An upright plate, 9.5 mm thick and welded to a horizontal foot, holds one end of a heavy roll and needs stiffening on the roll's side by a pair of ribs. At braking, 450 N push the plate over at 471 mm above the foot, and 1.5 kN hang 60 mm in front of it; between 166 and 329 mm up it has a window that leaves as little as 180 mm of its width. The ribs also carry two sheet covers by M4 screws, one up to 256 mm and one above it. The roll's end comes to 79 mm from the plate, and a sensor's lead drops 60 mm in front of it and must bend in through the upper cover. Eighty ribs a year.

Beside the top of its window the plate alone has a second moment of only 13,000 mm⁴. Two ribs 34 deep raise that to about 300,000, over twenty times, and the stress along the window stays under 20 MPa, except at its top. That lies only 8 below the ribs' ends, where they hardly help yet: the roll's weight, 90 N m, can make up to 33 MPa in the plate alone, still only a seventh of S235's yield.

Lower down, where the push alone makes 212 N m at the foot, the rib is 48 deep. That puts the lower cover 49.5 from the plate and leaves over 25 to the roll. At 250 up it steps back to 34, so the sensor's lead has room to bend in front of the upper cover.

I cut it from the same 9.5 mm S235 as the plate: one sheet, one welding setting, and an edge thick enough for M4 threads. Four of these, 10 deep, go into the front edge, two for each cover. The rib stops at 337, below the seat's screws. Its free corners are rounded by 4.

The part in FreeCAD (millimetres):

```python
"""Cradle rib. z is the height over the ground with the lift down, and the foot's top lies at 748.7; y runs from the plate toward the roll."""

import math
import FreeCAD as App
import Part
from FreeCAD import Vector

PLATE = 9.53
THICK = 12.7
PITCH = {3: 0.5, 4: 0.7, 5: 0.8, 6: 1, 8: 1.25, 10: 1.5, 12: 1.75}
SINK = 2


def tan(angle):
    return math.tan(math.radians(angle))


BLOCK_H = 36
BED_TOP = 704
CRADLE_RAIL_Z = BED_TOP - SINK
FOOT_Z = CRADLE_RAIL_Z + BLOCK_H - SINK
FOOT_TOP = FOOT_Z + THICK
SHOULDER_Z = 1005
RIB_D = 48
RIB_NECK = 34
NECK_TOP = 1094
RIB_SCREWS, NECK_SCREWS, RIB_TAP = (800, 960), (1030, 1068), 10


def blind_taps(part, d, mouth, depth, at):
    """Blind threads along y, to depth from the mouth (negative: against the axis), over the tap drill and its point."""
    way, core = math.copysign(1, depth), d - PITCH[d]
    floor = mouth + depth + way * 3 * PITCH[d]
    along = Vector(0, way, 0)
    for x, z in at:
        start = Vector(x, mouth, z)
        part = part.cut(Part.makeCylinder(d / 2, abs(depth), start, along))
        part = part.cut(Part.makeCylinder(core / 2, abs(floor - mouth), start, along))
        part = part.cut(Part.makeCone(core / 2, 0, core / 2 / tan(59), Vector(x, floor, z), along))
    return part


def make_cradle_rib():
    step = SHOULDER_Z - 6
    points = [(0, FOOT_TOP), (RIB_D, FOOT_TOP), (RIB_D, step), (RIB_NECK, step), (RIB_NECK, NECK_TOP - 8), (0, NECK_TOP - 8)]
    outline = Part.makePolygon([Vector(-PLATE / 2, y, z) for y, z in points + points[:1]])
    part = Part.Face(outline).extrude(Vector(PLATE, 0, 0))
    corners = [
        e for e in part.Edges
        if abs(e.CenterOfMass.x) < 0.01 and e.CenterOfMass.y > 1 and e.CenterOfMass.z > FOOT_TOP + 1
    ]
    part = part.makeFillet(4, corners)
    part = blind_taps(part, 4, RIB_D, -RIB_TAP, [(0, z) for z in RIB_SCREWS])
    part = blind_taps(part, 4, RIB_NECK, -RIB_TAP, [(0, z) for z in NECK_SCREWS])
    return part


result = make_cradle_rib()
Part.show(result)
```
